A holed model boat has to stay up until someone fetches it. Under the foredeck there is already one layer of buoyancy on each side of the centreline. We need a second layer glued beneath it, giving at least 0.12 litre a side.

The layer above has a flat underside. Take that face as the datum plane, with x forward from the front wall of the tub and y outward from the centreline. The hull's V closes in from below: 25 mm under the datum plane the free half-width is 75 mm at x = 0 and shrinks evenly to 28 mm at x = 127. Port and starboard are mirror images.

It sits in a damp, closed space at 0 to 45 °C and carries only its own lift. It goes in before the deck is glued down and can't be reached later. 100 pieces a year.

Lift without upkeep points to closed-cell foam: it can't leak as a hollow tank could, and a scratch does no harm. A laser cuts it from 25 mm sheet with no tool.

The plan follows the narrowing hull. It is a slab 120 mm long, 68 mm wide aft and 22 mm forward, which gives 120 × 45 × 25 mm = 0.135 litre, a little less after the 5 mm corner radii. It starts 7 mm ahead of the tub's wall and 4 mm off the centreline. Its outer edge then runs from y = 72 to 26, inside the room at the slab's lower face.

The edges are square to the faces and both faces are alike. Turned over, the port piece therefore fits to starboard, and one cutting file serves both sides. All of the upper face but its aft 14 mm meets the layer above and is glued to it.

The model, in FreeCAD:

```python
"""Lower float, as it lies to port.

z = 0 is its lower face, so the brief's datum plane is at z = 25. x = 0 lies 112 ahead of the tub's wall,
and y = 0, the straight side, 4 off the centreline. BOW_FLOAT is the layer above; the x values in both
tuples count from the transom, 411 aft of the tub's wall.
"""

import FreeCAD as App
import Part
from FreeCAD import Vector

BOW_FLOAT, LOWER_FLOAT = (432, 614, 82, 28), (418, 538, 68, 22)
FLOAT_T = 25
FLOAT_X = (BOW_FLOAT[0] + BOW_FLOAT[1]) / 2


def foam_float(aft, front, aft_w, front_w):
    """Its straight side lies along the centreline; turned over, it fits to starboard."""
    corners = [(aft - FLOAT_X, 0), (front - FLOAT_X, 0), (front - FLOAT_X, front_w), (aft - FLOAT_X, aft_w)]
    points = [Vector(x, y, 0) for x, y in corners]
    slab = Part.Face(Part.makePolygon(points + points[:1])).extrude(Vector(0, 0, FLOAT_T))
    upright = [e for e in slab.Edges if abs(e.CenterOfMass.z - FLOAT_T / 2) < 0.001]
    return slab.makeFillet(5, upright)


result = foam_float(*LOWER_FLOAT)
Part.show(result)
```
